Where a robot's forearm rolls on its elbow, a lip seal must keep dust out of the joint. This part holds that seal and closes the seam with a red line that people recognise.

Heights are measured outward from the elbow's end face.

- Elbow: 108 mm outside, with a 99 mm counterbore 4.3 mm deep.
- Seal: 89 x 94 x 4 mm, pressed in; it must not slide inward.
- Turning hub inside the seal: 89 mm diameter, never touched by this part.
- Forearm: its face turns at height 5 mm and must stay clear.
- The part stands still and carries only the seal's press fit and friction.
- The colour must resist wear and cleaning.

A seal seat has to be round and smooth, so the ring is turned, from 6061 tube in two set-ups. Anodising then gives a red that is part of the surface.

A spigot 4 mm long and 98.95 mm across enters the elbow's counterbore. The 0.025 mm left all round is the glue gap, and glue is enough for a part that carries only seal friction.

The seal sits in a 94 mm bore, 4.1 mm deep. Behind it a lip reaches in to 91 mm: it stops the seal and still clears the 89 mm hub by 1 mm a side.

Outside, the ring matches the elbow's 108 mm. It stands 4.4 mm high, which leaves 0.6 mm to the turning forearm. A chamfer at the seat's mouth leads the seal in.

The model, in FreeCAD:

```python
"""Red ring. Carries the lip seal of the roll joint."""

import math
import FreeCAD as App
import Part
from FreeCAD import Vector

BOND = 0.025  # radial glue gap
LEAD_IN = 0.5
RED_RING_D = 108
RED_RING_H = 4.4
RED_RING_SPIGOT_D = 99
RED_RING_SPIGOT_H = 4

flange_d = 89
seal_h = 2.5


def chamfered(profile):
    """Corners (r, z) of a turned profile; a third number chamfers that corner."""
    points = []
    for before, (r, z, *size), after in zip(profile[-1:] + profile[:-1], profile, profile[1:] + profile[:1]):
        for other in (before, after) if size else ():
            share = size[0] / math.hypot(other[0] - r, other[1] - z)
            points.append((r + (other[0] - r) * share, z + (other[1] - z) * share))
        if not size:
            points.append((r, z))
    return points


def revolved(profile):
    points = [Vector(r, 0, z) for r, z in chamfered(profile)]
    section = Part.Face(Part.makePolygon(points + points[:1]))
    return section.revolve(Vector(0, 0, 0), Vector(0, 0, 1), 360)


def red_ring_profile():
    seal, spigot = flange_d / 2 + seal_h, RED_RING_SPIGOT_D / 2 - BOND
    return [(seal - 1.5, -RED_RING_SPIGOT_H), (spigot, -RED_RING_SPIGOT_H, LEAD_IN), (spigot, 0), (RED_RING_D / 2, 0), (RED_RING_D / 2, RED_RING_H, 0.3),
            (seal, RED_RING_H, 0.4), (seal, 0.3), (seal - 1.5, 0.3)]


profile = red_ring_profile()

result = revolved(profile)
Part.show(result)
```
